A small gearmotor lies in a bored metal block on a robot's forearm. The bore's rear end is open and needs a closure against rain, dust and knocks.

- Bore: 46 mm, with a small lead-in. The block's flat face round it is 57 mm high.
- Motor: its rear part is 40 mm across and ends 6 mm inside the face. Nothing may press on it.
- The block has an M3 thread square to the bore, 6 mm inside the face, for a set screw.
- It must come off for service with a hex key, and go back in any position.
- It carries no working load.
- One a robot, 50 a year.

A round plug that goes in at any angle is quickest to fit, and quickest to turn. It is made of 6061, since a set screw would slowly sink into plastic and lose its grip.

The plug's skirt is 45.9 mm across and 9 mm long, so the set screw meets it 3 mm before its end. The skirt's 41 mm bore passes over the motor's rear with 0.5 mm to spare all round, and leaves a 2.45 mm wall under the screw. The hollow goes on 3 mm into the head, so the floor stays 9 mm behind the motor.

The head is 52 mm across: it reaches 3 mm past the bore all round, over the lead-in, and stays on the block's flat face. It stands out 8 mm, with its rim rounded to 3 mm so that it glances off what it meets. A shallow 32 mm recess marks its face. There is no seal ring, so sealant goes under the head.

The part in CadQuery (millimetres):

```python
"""Pitch cap."""

import cadquery as cq

WRIST_MOTOR_D = 44

RIM_R = (WRIST_MOTOR_D + 1.9) / 2

result = (
    cq.Workplane("XZ")
    .moveTo(41 / 2, -9)
    .lineTo(RIM_R - 0.4, -9)
    .lineTo(RIM_R, -9 + 0.4)
    .lineTo(RIM_R, 0)
    .lineTo(52 / 2, 0)
    .lineTo(52 / 2, 8 - 3)
    .tangentArcPoint((52 / 2 - 3, 8), relative=False)
    .lineTo(32 / 2, 8)
    .lineTo(32 / 2, 7)
    .lineTo(0, 7)
    .lineTo(0, 3)
    .lineTo(41 / 2, 3)
    .close()
    .revolve(360, (0, 0), (0, 1))
)
```
